This part closes the front of the pedestal that carries a robot's arm, and totes slide up against it.
- It stands on a deck (z 0) under a plate whose underside is at z 245.
- Seen from above, its face follows the plate's edge: a point in the middle, falling back 68 mm at 290 mm to each side.
- Side skins 1.5 mm thick stand at both ends, with their outer faces 580 mm apart.
- The deck has four M4 threads, 55 and 215 mm from the point along each half, 27 mm behind the face.
- The plate has four countersunk M4 holes, 90 and 240 mm along, 13 mm behind the face. Their screws come from above.
- No screw may show on the face. It carries no structural load.
- Yearly need: 100.

One sheet can make both halves of the V, so there is no joint at the point, where totes hit first. I take DC01 steel 1.5 mm thick, laser cut, bent and powder coated.

The fall of 68 in 290 is 13.2° a side, so the middle bend turns 26.4°, on a 3 mm inside radius. The face is 244.4 mm high, which leaves 0.3 mm at deck and plate.

Each half has a flange at the foot and one at the head, turned inward to hide the screws. The foot flanges reach 34 mm back and cover the deck's threads. The head flanges are shorter and carry clinch nuts for the screws from above. Behind a V, inward flanges run into each other: at 34 mm depth each would cross the middle by 8 mm. They therefore start 16 mm from the bend, which also leaves it free to form.

The model, in CadQuery:

```python
"""Pedestal front, drawn with the deck's top (the brief's z 0) at z = 500 and the point of its face at x = 0, y = 212; +y runs back."""

import math
import cadquery as cq

SIDES = (1, -1)
CLEAR = {2.5: 2.9, 3: 3.4, 4: 4.5, 5: 5.5, 6: 6.6, 8: 9, 10: 11}
CLINCH_HOLE = 5.4
WIDTH = 580
HALF_W = WIDTH / 2
DECK_TOP = 500
PEDESTAL_TOP = 760
ARM_PLATE_T = 15
ARM_PLATE_LOW = PEDESTAL_TOP - ARM_PLATE_T
PEDESTAL_SIDE = 280
PEDESTAL_CREASE = 212
SKIN_T = 1.5
HEAD_FLANGE = 19
FOOT_FLANGE = 31
RELIEF = 2

CREASE_ANGLE = math.atan2(PEDESTAL_SIDE - PEDESTAL_CREASE, HALF_W)
COS, SIN = math.cos(CREASE_ANGLE), math.sin(CREASE_ANGLE)


def on_crease(side, along, behind):
    """A place so far along one half of the pedestal's front, and so far behind its face."""
    return (side * (along * COS - behind * SIN), PEDESTAL_CREASE + along * SIN + behind * COS)


def across(along):
    """A workplane square to the right half of the front: x runs back from its face, y is the height."""
    return cq.Workplane(cq.Plane(origin=(*on_crease(1, along, 0), 0), xDir=(-SIN, COS, 0), normal=(COS, SIN, 0)))


t, radius = SKIN_T, 3
bend = radius + t
start = bend * math.tan(CREASE_ANGLE)
end = (HALF_W - t - 0.3) / COS
low, high, tight = DECK_TOP + 0.3, ARM_PLATE_LOW - 0.3, 2 * t
foot, head = DECK_TOP + tight, ARM_PLATE_LOW - tight
tip = PEDESTAL_CREASE + bend / COS - bend

# Both halves of the front, with the bend between them
front = (
    cq.Workplane("XY", origin=(0, 0, low))
    .moveTo(*on_crease(1, end, 0))
    .lineTo(*on_crease(1, start, 0))
    .threePointArc((0, tip), on_crease(-1, start, 0))
    .lineTo(*on_crease(-1, end, 0))
    .lineTo(*on_crease(-1, end, t))
    .lineTo(*on_crease(-1, start, t))
    .threePointArc((0, tip + t), on_crease(1, start, t))
    .lineTo(*on_crease(1, end, t))
    .close()
    .extrude(high - low)
)

# Foot and head flanges, turned back, with a relief beside each
first, last = start + 16, end - 30
k = math.sqrt(0.5)
for edge, up, length in ((foot, -1, FOOT_FLANGE), (head, 1, HEAD_FLANGE)):
    relief = (
        across(first - RELIEF)
        .center(0, edge + up * (2 * t + 1) / 2)
        .rect(4 * t, 2 * t + 1)
        .extrude(last - first + 2 * RELIEF)
    )
    flange = (
        across(first)
        .moveTo(0, edge)
        .threePointArc((tight * (1 - k), edge + up * tight * k), (tight, edge + up * tight))
        .lineTo(tight + length, edge + up * tight)
        .lineTo(tight + length, edge + up * t)
        .lineTo(tight, edge + up * t)
        .threePointArc((tight - t * k, edge + up * t * k), (t, edge))
        .close()
        .extrude(last - first)
    )
    front = front.cut(relief).cut(relief.mirror("YZ"))
    front = front.union(flange).union(flange.mirror("YZ"))

# Clearance holes for the foot's M4 screws
foot_screws = (
    cq.Workplane("XY", origin=(0, 0, DECK_TOP))
    .pushPoints([on_crease(s, along, 27) for s in SIDES for along in (55, 215)])
    .circle(CLEAR[4] / 2)
    .extrude(t)
)

# Holes for the clinch nuts under the arm plate
nut_holes = (
    cq.Workplane("XY", origin=(0, 0, ARM_PLATE_LOW - t))
    .pushPoints([on_crease(s, along, 13) for s in SIDES for along in (90, 240)])
    .circle(CLINCH_HOLE / 2)
    .extrude(t)
)

result = front.cut(foot_screws).cut(nut_holes)
```
